Under a camera drone, this part hangs on two 8 mm bars and carries a stabilised camera mount on four rubber dampers. From a datum midway between the bars, at the height of their axes, the bars run fore and aft at x ±25 mm, each through two rubber grommets that need 12 mm holes and have 16 mm flanges, 2 mm thick; leg faces at y ±45.4 mm should hold the grommets endwise; and the dampers button into 8 mm holes at x ±34 and y ±27 mm, with their grooves between 14 and 16 mm below the datum. The grooves of grommets and dampers are 2 mm wide, leads rise from an electronics board below the middle, the load reaches 20 N in a hard landing, and 4,000 a year don't justify a press die.

With no press die, the part is cut by laser from 2 mm 5052-H32 sheet, which suits the rubber grooves and takes a 2 mm bend radius without cracking. Two bends make it a tray.

The floor has the four damper holes and a 46 x 44 mm window in the middle, where the leads come up. The front and rear walls stand up from it. Each has two round ears of 10 mm radius round the 12 mm grommet holes, 16 mm above the floor's underside, and a 13 mm high web that joins them.

The walls' outer faces are 87.6 mm apart. That leaves 1.6 mm to the leg at each end, for a 2 mm grommet flange. The rubber is squeezed by 0.4 mm, so the hanger can't slide along the bars and needs no clamps.

The part in FreeCAD (millimetres):

```python
"""Hanger. Z = 0 is the floor's underside, 16 mm below the bars' axes; RAIL_Z and HANGER_Z are heights above the ground."""

import math

import FreeCAD as App
import Part
from FreeCAD import Vector

HOOP_Y = 49.4
LEG_T = 8
RAIL_X = 25
RAIL_Z = 182
SHEET_T = 2
BEND_R = 2
HANGER_Z = 166
DAMPER_X, DAMPER_Y, DAMPER_HOLE = 34, 27, 8
DAMPER_PLATE = (84, 67.6)
HANGER_EAR_R, HANGER_WEB_H, HANGER_WINDOW = 10, 13, (46, 44)
GROMMET_HOLE, GROMMET_FLANGE, GROMMET_SQUEEZE = 12, (16, 2), 0.4
HANGER_HALF = HOOP_Y - LEG_T / 2 - GROMMET_FLANGE[1] + GROMMET_SQUEEZE  # the grommets are squeezed between the front and rear legs
BEND_END = BEND_R + SHEET_T  # from a bracket's outer corner to where its bend ends


def bend_section():
    k = math.sqrt(0.5)
    outer_mid = BEND_END - BEND_END * k
    inner_mid = BEND_END - BEND_R * k
    a, b = Vector(0, 0, BEND_END), Vector(0, BEND_END, 0)
    c, d = Vector(0, BEND_END, SHEET_T), Vector(0, SHEET_T, BEND_END)
    return Part.Face(Part.Wire([
        Part.Arc(a, Vector(0, outer_mid, outer_mid), b).toShape(),
        Part.LineSegment(b, c).toShape(),
        Part.Arc(c, Vector(0, inner_mid, inner_mid), d).toShape(),
        Part.LineSegment(d, a).toShape(),
    ]))


def rounded_plate(length, width, radius):
    plate = Part.makeBox(length, width, SHEET_T, Vector(-length / 2, -width / 2, 0))
    corners = [e for e in plate.Edges if abs(e.Length - SHEET_T) < 1e-6]
    return plate.makeFillet(radius, corners)


def hanger_legs():
    """The hanger's floor, and one of its two walls."""
    half_width, rail = RAIL_X + HANGER_EAR_R, RAIL_Z - HANGER_Z

    floor_y = HANGER_HALF - BEND_END
    floor = rounded_plate(*DAMPER_PLATE, 6).fuse(
        Part.makeBox(2 * half_width, 2 * floor_y, SHEET_T, Vector(-half_width, -floor_y, 0)))
    floor = floor.cut(rounded_plate(*HANGER_WINDOW, 6))
    for x in (-DAMPER_X, DAMPER_X):
        for y in (-DAMPER_Y, DAMPER_Y):
            floor = floor.cut(Part.makeCylinder(DAMPER_HOLE / 2, SHEET_T, Vector(x, y, 0)))

    def point(x, z):
        return Vector(x, -HANGER_HALF, z)

    def line(p, q):
        return Part.LineSegment(point(*p), point(*q)).toShape()

    def arc(p, q, r):
        return Part.Arc(point(*p), point(*q), point(*r)).toShape()

    inner = RAIL_X - HANGER_EAR_R
    fillet = 2
    web = HANGER_WEB_H
    mid_x = inner - fillet + fillet * math.sqrt(0.5)
    mid_z = web + fillet - fillet * math.sqrt(0.5)
    wall = Part.Face(Part.Wire([
        line((-half_width, BEND_END), (half_width, BEND_END)),
        line((half_width, BEND_END), (half_width, rail)),
        arc((half_width, rail), (RAIL_X, rail + HANGER_EAR_R), (inner, rail)),
        line((inner, rail), (inner, web + fillet)),
        arc((inner, web + fillet), (mid_x, mid_z), (inner - fillet, web)),
        line((inner - fillet, web), (-inner + fillet, web)),
        arc((-inner + fillet, web), (-mid_x, mid_z), (-inner, web + fillet)),
        line((-inner, web + fillet), (-inner, rail)),
        arc((-inner, rail), (-RAIL_X, rail + HANGER_EAR_R), (-half_width, rail)),
        line((-half_width, rail), (-half_width, BEND_END)),
    ])).extrude(Vector(0, SHEET_T, 0))
    for x in (-RAIL_X, RAIL_X):
        wall = wall.cut(Part.makeCylinder(GROMMET_HOLE / 2, SHEET_T, point(x, rail), Vector(0, 1, 0)))
    return floor, wall


floor, wall = hanger_legs()
bend = bend_section().translated(Vector(-RAIL_X - HANGER_EAR_R, -HANGER_HALF, 0))
bend = bend.extrude(Vector(2 * (RAIL_X + HANGER_EAR_R), 0, 0))
leg = bend.fuse(wall)
hanger = floor.multiFuse([leg, leg.mirror(Vector(0, 0, 0), Vector(0, 1, 0))]).removeSplitter()

result = hanger
Part.show(result)
```
